This closes the power compartment in the middle of a spraying drone. Inside are 48 V busbars and 300 A fuses, so it mustn't feed a fire.

Origin: centre of the sealing face; y toward the nose.
- Gasket 254 x 200 mm, with M3 screws at x = -108, 0 and 108, y = ±94.5.
- Oversize rubber cable seals stand on the gasket and must be squeezed at sides and top into these openings, which widen downward by 3° a side, as the seals do (widths at the top): 54 wide x 26 high at both sides; 53 x 24.5 in the rear at x = ±60; 36 x 14 in front at x = ±28.
- A 120 x 92 mm board, centred at y = 12, has its underside 40.5 mm up.
- Lifting handles: inner faces 130 mm out, gripped 97 to 120 mm up. Leave 40 mm for knuckles.
- A hood adjoins in front, its back closed and its top edge 108.5 mm up; fingers must get under that edge.
- Rain, washing, sun.
- 4,000 a year.

Everything points to one deep moulded shell, held by six screws. Flame-retardant PA6-GF30 suits the fuses inside, with a 2.5 mm wall.

A flange of 254 x 200 mm covers the gasket. The top is 108.5 mm up, level with the hood. The shoulders slope inward, so at handle height the cover is only about 82 mm from the centre, leaving some 48 mm for knuckles. A pocket in the top's front edge makes room for fingers to reach under the hood. A fingertip is about 15 mm thick, so a pocket 8 mm deep would be at least 7 mm too shallow. This one is 24 mm deep: 18 mm for the fingertip and 6 mm for the hood's edge above it. Its underside is 82 mm up, clear of the board. The hood's back is closed, so the hood's designer is asked for an opening in it, 54 mm wide and 18 mm high, level with the pocket's floor; without that, fingers find no hold at any depth.

The notches for the cable seals are open at the bottom, so the cover drops over leads that are already in place. Their sides lean 3°. That squeezes the rubber progressively and lets the two mould halves shut on each other there, without slides. Inside corners between walls are rounded, and the notches' upper corners have a 1 mm radius, because glass-filled nylon may crack at sharp ones. The top also has a rear scoop and four dimples.

The part in CadQuery (millimetres):

```python
"""Hub cover, drawn where it sits in the aircraft: its sealing face is at z = COVER_Z (523.5), not at 0."""

import math
import cadquery as cq

ARM_Z = 520
WALL = 2.5
SHUT_OFF = 3  # the lean of a notch's sides, where cavity and core shut on each other
CORNER_R = WALL / 2
CLEAR = {2: 2.4, 3: 3.4, 4: 4.5, 5: 5.5, 6: 6.6, 8: 9}
BEAM = 35
BEAM_Y = 83
SEAL_HALF = 27
SEAL_HIGH = 26
BEAM_FACE = BEAM_Y + BEAM / 2
PACK_X = 60
TRAY_HALF = 127
COVER_Z = ARM_Z + WALL + 1
COVER_TOP = 632
COVER_SCREWS = [(x, y) for x in (-108, 0, 108) for y in (-94.5, 94.5)]
DIMPLE, DIMPLE_D, DIMPLE_FLOOR, FINGER_HALF, FINGER_Y, FINGER_DEPTH = (103, 48), 11, 589, 27, 68, 24  # deep enough for a fingertip below the hood's edge
NOSE_SEAL_X = 28
NOSE_NOTCH = (36, 14)
SOCKET_NOTCH = (53, 24.5)


def lean(height, angle):
    return abs(height) * math.tan(math.radians(angle))


def drafted(width, height, x, y, r, z0, z1, by):
    """A body of that rectangle at z0, with every side moved outward at z1."""
    def level(z, by):
        sketch = cq.Sketch().rect(width + 2 * by, height + 2 * by)
        if r:
            sketch = sketch.vertices().fillet(r)
        return sketch.moved(cq.Location(cq.Vector(x, y, z)))

    return cq.Workplane("XY").placeSketch(level(z0, 0), level(z1, by)).loft(ruled=True)


def faceted(front, side, r, wall=0):
    """A body with these front (x, z) and side (y, z) views and every edge rounded; with wall, the room inside it."""
    across = cq.Workplane("YZ").polyline(side).close().offset2D(-r, "intersection").extrude(600, both=True)
    core = (
        cq.Workplane("XZ")
        .polyline(front).close()
        .offset2D(-r, "intersection")
        .extrude(600, both=True)
        .intersect(across)
        .solids()
    )
    return core.shell(r - wall).union(core)


def pocketed(body, pockets):
    """A body less these pockets, with their rims rounded."""
    skin = body.val().Shells()[0]
    rest = body
    for pocket in pockets:
        rest = rest.cut(pocket)

    def rim(edge):
        middle = cq.Vertex.makeVertex(*edge.positionAt(0.5).toTuple())
        return skin.distance(middle) < 0.005 and any(pocket.val().distance(middle) < 0.005 for pocket in pockets)

    return rest.edges().filter(rim).fillet(CORNER_R)


def cover_body(wall=0):
    """The compartment's cover: dimpled shoulders that fall toward the handles, a scoop in its rear slope, and a finger pocket behind the hood."""
    body = faceted(
        [(123, 500), (120, 575), (72, COVER_TOP), (-72, COVER_TOP), (-120, 575), (-123, 500)],
        [(-89, 500), (89, 500), (85, COVER_TOP), (-42, COVER_TOP), (-86, 600)],
        10,
        wall,
    )
    scoop = drafted(88 + 2 * wall, 60 + 2 * wall, 0, -80, 6 + wall, 604 - wall, COVER_TOP + 2 - wall, 3)

    floor = COVER_TOP - FINGER_DEPTH - wall
    pocket = drafted(
        2 * (FINGER_HALF + wall), 110 - FINGER_Y + 2 * wall, 0, (FINGER_Y + 110) / 2,
        5 + wall, floor, COVER_TOP + 2, lean(COVER_TOP + 2 - floor, 5),
    )

    deep = COVER_TOP - DIMPLE_FLOOR + wall
    radius = DIMPLE_D / 2 + wall
    dimples = [
        cq.Workplane(obj=cq.Solid.makeCone(
            radius, radius + lean(deep, 3), deep, cq.Vector(-DIMPLE[0], end * DIMPLE[1], DIMPLE_FLOOR - wall)
        ))
        for end in (1, -1)
    ]
    dimples += [dimple.mirror("YZ") for dimple in dimples]

    tools = [tool.faces("<Z").edges().fillet(CORNER_R + wall) for tool in (scoop, pocket, *dimples)]
    above = cq.Workplane("XY", origin=(0, 0, COVER_Z)).box(900, 900, 300, centered=(True, True, False))
    return pocketed(body, tools).intersect(above)


def cover_notches():
    """Ways for the arm leads, the pack sockets and the nose cables, with rounded upper corners"""
    ways = [((20, 2 * SEAL_HALF, side * 122, 0), SEAL_HIGH) for side in (1, -1)]
    ways += [((wide, 26, side * x, y), high) for (wide, high), x, y in ((SOCKET_NOTCH, PACK_X, -92), (NOSE_NOTCH, NOSE_SEAL_X, 92)) for side in (1, -1)]
    return [
        drafted(*plan, 0, COVER_Z + high, COVER_Z - 1, lean(high + 1, SHUT_OFF)).faces(">Z").edges().fillet(1)
        for plan, high in ways
    ]


flange = (
    cq.Workplane("XY", origin=(0, 0, COVER_Z))
    .rect(2 * TRAY_HALF, 2 * BEAM_FACE - 1)
    .extrude(WALL)
    .edges("|Z").fillet(5)
)
foot = cq.selectors.BoxSelector(
    (-TRAY_HALF + 2, -95, COVER_Z + WALL - 0.1), (TRAY_HALF - 2, 95, COVER_Z + WALL + 0.1), boundingbox=True
)
cover = cover_body().union(flange).edges(foot).fillet(CORNER_R)
cover = cover.cut(cover_body(WALL))
for notch in cover_notches():
    cover = cover.cut(notch)
screws = cq.Workplane("XY", origin=(0, 0, COVER_Z - 1)).pushPoints(COVER_SCREWS).circle(CLEAR[3] / 2).extrude(5)
cover = cover.cut(screws)

result = cover
```
